- The part bridges the tops of five drive bays and gives the upper drives' radio gaskets an earthed surface to press on.
- Measure x from the server's middle, y from the rack post face (front is negative), z from the underside.
- Six steel dividers, 0.8 thick, stand at x = -212.5 to 157.5, pitch 74. Each has a notch open to the front: y = -23 to -18.4, z = 37.7 to 38.9.
- Five conductive foam gaskets, 58 long, lie at y = -21 to -17. They press up at z = 38, squeezed from 3 to 2.2 mm.
- A painted strip closes the front at y = -23.
- Cooling air passes above, up to z = 42; keep that way open.
- A port panel begins at x = 158.7.
- 20,000 a year, dry indoor air.

The gaskets need bare conducting metal, which the painted strip in front cannot offer, so this is a separate flat blank of 0.8 mm galvanised steel. At z = 38 to 38.8 it leaves 3.2 mm of height for the air above.

It is 8.9 mm deep, from y = -22.9 to -14, so the whole 4 mm width of each gasket bears on it. Five slots, 1.4 mm wide and 4.5 mm deep, and a notch in the right corner open at its rear edge and half-lap with the dividers' notches. The bar slides in from the front, and the notches hold it against the upward push. The front strip then traps it with 0.2 mm of play, so it needs no fasteners and no bends.

The left end runs 2 mm past the first divider's middle; the right end stops at x = 157.9, just short of the port panel.

The part in FreeCAD (millimetres):

```python
"""Bay lintel. Bare metal for the upper trays' gaskets; half-lapped into the dividers and shut in by the vent strip."""

import FreeCAD as App
import Part
from FreeCAD import Vector

FACE = -24
SKIN, INNER = 1.0, 0.8  # sheet of the painted front strip; of this bar and the dividers
BAY_PITCH, ROW_PITCH, TRAY_Z = 74, 18, 2
DIVIDERS = [-212.5 + i * BAY_PITCH for i in range(6)]
LINTEL_Z, LINTEL_LAP = TRAY_Z + 2 * ROW_PITCH, -18.5


def block(x, y, z):
    return Part.makeBox(x[1] - x[0], y[1] - y[0], z[1] - z[0], Vector(x[0], y[0], z[0]))


lintel = block(
    (DIVIDERS[0] - 2, DIVIDERS[-1] + INNER / 2), (FACE + SKIN + 0.1, -14), (LINTEL_Z, LINTEL_Z + INNER)
)
slots = [
    block((x - 0.7, x + 0.7), (LINTEL_LAP, LINTEL_LAP + 10), (LINTEL_Z, LINTEL_Z + INNER))
    for x in DIVIDERS
]

result = lintel.cut(slots)
Part.show(result)
```
